We need a lid over the encoder at the rear end of a servo motor. It keeps coolant and chips out, takes knocks in handling, and comes off whenever the encoder is changed.

Datum: the gasket's rear face and the shaft axis, y up. The seat is 72 mm wide and runs from y = -36 to 43.5. Its top corners are cut from (±36, 37.5) to (±29, 43.5), its bottom ones from (±36, -28.6) to (±28.6, -36). Four M3 threads lie at x = ±31.2, y = 33.25 and -25.75. A soft flat gasket lies between.

Inside, the encoder is 56 mm across and reaches 43 mm back. Its plug, 14 mm wide, stands up to y = 36 at 35 mm back, and its leads leave it forwards. Three M3 screws also stand inside, at (29.5, 12), (-29.5, -12) and (-29.5, 21), up to 6 mm across and reaching 4 mm back. Nothing may stand out past the seat's outline. Yearly need: 5,000.

The lid is a deep thin box that must take knocks, wanted 5,000 times a year, so it is die-cast in aluminium A380. Only the joint face is milled and the four 3.4 mm holes drilled.

The screws have to stay inside the outline. The box therefore draws in at its four corners, and each screw head stands in a flute on a flange 4 mm thick, open to a straight driver. The flange follows the seat's outline and spreads the screws' force over the gasket.

The end wall is 2.2 mm and the side walls are 2.3 mm, with 1.3° of draft so that the die's core lets go. The cover is 49.6 mm long, which leaves 4.5 mm behind the encoder. About 4 mm is left above the plug, and 0.8 mm beside the screws inside.

The model, in CadQuery:

```python
"""Encoder cover."""

from math import sqrt
import cadquery as cq

SIDE = 72
CORNER_D = 92
CORNER_R = 2
HALF = SIDE / 2
SHIELD_L, FRONT_L, STACK_L, REAR_L, PEDESTAL_L, BODY_L = 19, 32, 82, 51, 46, 280
FRONT_AT = SHIELD_L
STACK_AT = FRONT_AT + FRONT_L
REAR_AT = STACK_AT + STACK_L
PEDESTAL_AT = REAR_AT + REAR_L
GASKET_AT = PEDESTAL_AT + PEDESTAL_L
GASKET_GAP = 0.4
COVER_AT = GASKET_AT + GASKET_GAP
STOCK = 0.5
DRAFT = 1.3
DRAFT_SHORT = 2
CLEARANCE = {2.5: 2.7, 3: 3.4, 4: 4.5, 5: 5.3}
PEDESTAL_TOP, PEDESTAL_TOP_W, PEDESTAL_EAVE = 43.5, 58, 37.5
COVER_L, COVER_FLANGE_T, COVER_INSET, COVER_WALL, COVER_EDGE_R = BODY_L - COVER_AT, 4, 0.5, 2.2, 1.5
COVER_MID = (PEDESTAL_TOP - HALF) / 2
COVER_SCREW_X, COVER_SCREW_Y = 31.2, 29.5
FLUTE_X, FLUTE_Y, FLUTE_R = 25.5, 24.5, 5.5


def corners(x, y, middle=(0, 0)):
    return [(middle[0] + i * x, middle[1] + j * y) for i, j in ((1, 1), (-1, 1), (-1, -1), (1, -1))]


COVER_HOLES = corners(COVER_SCREW_X, COVER_SCREW_Y, (0, COVER_MID))


def pedestal_outline(rise=0):
    """The outline of the seat and the cover's flange; rise, not used here, would carry the top chamfers on upward."""
    top = PEDESTAL_TOP_W / 2 - rise * (HALF - PEDESTAL_TOP_W / 2) / (PEDESTAL_TOP - PEDESTAL_EAVE)
    foot = sqrt((CORNER_D / 2) ** 2 - HALF**2)
    right = [(foot, -HALF), (HALF, -foot), (HALF, PEDESTAL_EAVE), (top, PEDESTAL_TOP + rise)]
    return [(x, y, CORNER_R) for x, y in right + [(-x, y) for x, y in reversed(right)]]


def fluted_outline(width, bottom, top, inset, edge_r):
    """A rectangle less the four corners in which the cover screws lie, as corners (x, y, radius)."""
    x, low, high = FLUTE_X - inset, COVER_MID - FLUTE_Y + inset, COVER_MID + FLUTE_Y - inset
    right = [(x, bottom, edge_r), (x, low, FLUTE_R + inset), (width / 2, low, edge_r),
             (width / 2, high, edge_r), (x, high, FLUTE_R + inset), (x, top, edge_r)]
    return right + [(-x, y, r) for x, y, r in reversed(right)]


def rounded(outline):
    """A sketch from corners (x, y, radius)."""
    points = [(x, y) for x, y, _ in outline]
    sketch = cq.Sketch().polygon(points + points[:1])
    for x, y, radius in outline:
        sketch = sketch.reset().vertices(cq.selectors.NearestToPointSelector((x, y, 0))).fillet(radius)
    return sketch.reset()


def cast_encoder_cover():
    def outline(inset, edge_r):
        side = COVER_INSET + inset
        return rounded(fluted_outline(SIDE - 2 * side, side - HALF, PEDESTAL_TOP - side, inset, edge_r))

    shell = (
        cq.Workplane("XY", origin=(0, 0, COVER_FLANGE_T))
        .placeSketch(outline(0, 2.8))
        .extrude(COVER_L - COVER_FLANGE_T, taper=DRAFT)
        .faces(">Z").edges().fillet(COVER_EDGE_R)
    )
    flange = (
        cq.Workplane("XY", origin=(0, 0, -STOCK))
        .placeSketch(rounded(pedestal_outline()))
        .extrude(COVER_FLANGE_T + STOCK, taper=DRAFT_SHORT)
    )
    cavity = (
        cq.Workplane("XY", origin=(0, 0, -STOCK))
        .placeSketch(outline(COVER_WALL, 2.1))
        .extrude(COVER_L - COVER_WALL + STOCK, taper=DRAFT)
        .faces(">Z").edges().fillet(0.8)
    )
    return shell.union(flange).cut(cavity)


stock = cq.Workplane("XY").rect(2 * SIDE, 2 * SIDE).extrude(-2 * STOCK)
holes = cq.Workplane("XY").pushPoints(COVER_HOLES).circle(CLEARANCE[3] / 2).extrude(COVER_FLANGE_T)
cover = cast_encoder_cover().cut(stock).cut(holes)

result = cover
```
